We need the seal for one head of a double-acting piston; an identical head faces the other way.
- Bore 25 mm. Part of its circle is the underside of a flexible belt, so the surface isn't perfectly round.
- Groove: 17 mm diameter, 6 mm long. The wall behind it is 24 mm in diameter; the wall on the pressure side is only 20 mm, and the seal is fitted over that.
- Air from the nose side only, 0.1 to 0.8 MPa, 1.2 at proof.
- Speed to 1,000 mm/s, greased, 5 to 60 °C.
- It enters the barrel through a mouth 27 mm in diameter that tapers at 20° a side.
- Friction should be low, since it comes off the thrust.
- 4,000 a year.

Air comes from one side only, so a cup seal suits: pressure opens it, and at low pressure it drags little. An O-ring would need a steady squeeze all round and would follow an uneven bore less well.

It is compression moulded in nitrile, parted at the front corner of its outer lip. That lies 0.7 mm ahead of the lip's widest point, which is the edge that seals, and so keeps the flash off it; the rubber gives by the 0.3 mm a side that it needs to leave the mould. The outer lip is 26 mm free, so it presses 0.5 mm a side into the bore, enough to follow the belt's surface, yet it still enters the 27 mm mouth. The inner lip is 16.6 mm and grips the 17 mm groove by 0.2 mm a side.

The back is 24.6 mm, clear of the bore, so only the lip rubs. The seal is 5.3 mm long in the 6 mm groove, which lets air in behind the front wall to spread the lips. Fitting it over the 20 mm nose stretches it by about 20%, easy for nitrile.

CAD program (CadQuery, mm):

```python
"""Piston seal."""

import cadquery as cq

PISTON_SEAL = [(0, 8.5), (0, 11.9), (0.4, 12.3), (2.7, 12.3), (4.2, 13), (4.9, 12.7), (4.9, 12), (2.9, 10.9), (2.6, 10.5), (2.9, 10.1), (5.3, 9.8), (5.3, 8.3), (4.2, 8.3), (3, 8.5)]

result = cq.Workplane("XY").polyline(PISTON_SEAL).close().revolve(360, (0, 0, 0), (1, 0, 0))
```
